- Keeps a long compression spring straight inside a camera arm's link, where it must not buckle or rub on steel bars close by.
- Datum: the spring's end at its setting nut.
- Spring: 22 mm inside, 28 mm mean diameter, 381 mm free. In use its length varies between 269 and 301 mm.
- An M10 tension rod runs through the middle and moves with the guide.
- The nut has a knurled spigot, 14.1 mm across and 10 mm long, that holds the guide.
- At the spring's other end is a fixed seat, 20 mm thick, with a 21.7 mm bore. The guide must never leave this bore.
- A lock nut on the rod stands 317 mm from the datum.
- Slides at every move of the arm, by hand speed; no oiling in service.
- 100 a year.

A spring 381 mm long and 28 mm in mean diameter buckles unless something supports it all along. The guide is therefore one tube from end to end. Acetal slides dry on the spring's wire and in the metal seat, and it can be ordered as 22 × 11 mm tube, so only the outside and the ends need turning.

The outside is 21.4 mm, which leaves 0.3 mm all round inside the spring and 0.3 mm in all in the seat's bore. The 11 mm bore clears the M10 rod.

Length is set from both ends. At the spring's longest, 301 mm, a 310 mm guide still reaches 9 mm into the seat. It also ends 7 mm short of the rod's lock nut.

The nut's end has a 14 mm counterbore, 11 mm deep, so the 14.1 mm spigot presses in and does not bottom. A 1 mm chamfer at the other end leads the guide into the seat.

The model, in CadQuery:

```python
"""Spring guide."""

import math
import cadquery as cq

LOWER_LEAN = 13
LOWER_RANGE = (-10, 85)
CRANK_R = 30
SPRING_LINK_L = 90
SPRING_V = 12
GUIDE_D = 21.4
GUIDE_BORE = 11
GUIDE_SPIGOT = (14, 10)
GUIDE_ENTRY = 9
LOWER_SPRING = dict(outside=34, wire=6, coils=36.5, free=381, fitted=300, anchor=-6)  # 16.5 N/mm carry 55 N m within 0.8 N m over the range


def sin(degrees):
    return math.sin(math.radians(degrees))


def cos(degrees):
    return math.cos(math.radians(degrees))


def turned(profile):
    """A polygon (r, z) as the half section to revolve about Z."""
    return cq.Workplane("XZ").polyline(profile).close()


def spring_guide(spring, lean, limits):
    """Runs close on the tension rod, and still reaches into the seat where the spring is longest.
    z = 0 is the end at the setting nut, 0.2 mm inside the spring's end; the seat lies toward -z."""
    r, long = GUIDE_D / 2, round(spring["fitted"] + max(clevis_stroke(spring, lean, limits))) + GUIDE_ENTRY
    return (
        turned([(GUIDE_BORE / 2, -long), (r - 1, -long), (r, 1 - long), (r, 0), (GUIDE_BORE / 2, 0)])
        .revolve(360, (0, 0, 0), (0, 1, 0))
        .faces(">Z")
        .workplane()
        .hole(GUIDE_SPIGOT[0], GUIDE_SPIGOT[1] + 1)
    )


def make_spring_guide():
    return spring_guide(LOWER_SPRING, LOWER_LEAN, LOWER_RANGE)


def crank_in_link(lean, crank_lean):
    """u and v of a crank pin."""
    return CRANK_R * cos(lean - crank_lean), CRANK_R * sin(lean - crank_lean)


def clevis_u(spring, lean):
    u, v = crank_in_link(lean, spring["anchor"])
    return u + math.sqrt(SPRING_LINK_L**2 - (v - SPRING_V) ** 2)


def clevis_stroke(spring, lean, limits):
    """How far the spring rod stands from where it is drawn, at each degree of the link's range."""
    return [clevis_u(spring, limits[0] + step) - clevis_u(spring, lean) for step in range(limits[1] - limits[0] + 1)]


result = make_spring_guide()
```
